- Spacer between the chassis plate and the electronics deck of a small robot. Some also stand under the posts that carry its body.
- Datum: top face of the chassis plate, z up. The deck's underside is at z = 90.
- Below: an M4 countersunk screw, 12 mm long, comes up through the 3 mm plate.
- Above: an M4 screw or stud comes down through the 2 mm deck and reaches up to 9 mm in.
- Worst load: about 760 N of compression, when a bump pitches the body forward. Other parts brace the deck sideways.
- Batteries are drawn out past it, so it should be slim: within 12 mm across.
- 120 a year, all alike.

This is a plain strut with a thread at each end, so I saw it from 8 mm hexagon bar in 6061-T6, face both ends square and to length in the lathe, and tap them. The flats stay as bought. The facing matters: an end left 0.1 mm out of square by the saw would lean the post by about 1.1 mm at the deck. The hexagon lets a spanner hold the post while either screw is tightened, which a slim round post wouldn't.

Eight millimetres leaves 2 mm of wall round an M4 thread. At the threaded ends the section is about 43 mm², so 760 N gives 18 MPa. Buckling is far off: π² x 69,000 x 246/90² is about 20 kN.

The length is 90 mm between faces. Each thread is 12 mm deep, more than either fastener reaches, so that nothing bottoms before the joint is tight. Both ends are the same, so a post can't be fitted upside down.

The part in CadQuery (millimetres):

```python
"""Deck post."""

from math import sqrt
import cadquery as cq

PLATE_Z, PLATE_T = 18, 3  # underside and thickness of the chassis plate
FLOOR_Z = PLATE_Z + PLATE_T
DECK_Z = 111

PITCH = {2: 0.4, 2.5: 0.45, 3: 0.5, 4: 0.7, 5: 0.8}
TAP_RUNOUT, DRILL_POINT = 3, 0.3  # pitches drilled below a thread; length of a drill's point, in diameters


def tapped(d, depth):
    """A blind tapped hole that runs down from the origin, with the drill's run-out and point."""
    core, floor = d - PITCH[d], -depth - TAP_RUNOUT * PITCH[d]
    return (
        cq.Workplane("XZ")
        .polyline([(0, 0), (d / 2, 0), (d / 2, -depth), (core / 2, -depth), (core / 2, floor), (0, floor - DRILL_POINT * core)])
        .close()
        .revolve(360, (0, 0, 0), (0, 1, 0))
    )


POST_AF = 8
POST_TAP = 12

hole = tapped(4, POST_TAP)
post = (
    cq.Workplane("XY")
    .polygon(6, 2 * POST_AF / sqrt(3))
    .extrude(DECK_Z - FLOOR_Z)
    .cut(hole.translate((0, 0, DECK_Z - FLOOR_Z)))
    .cut(hole.rotate((0, 0, 0), (1, 0, 0), 180))
)

result = post
```
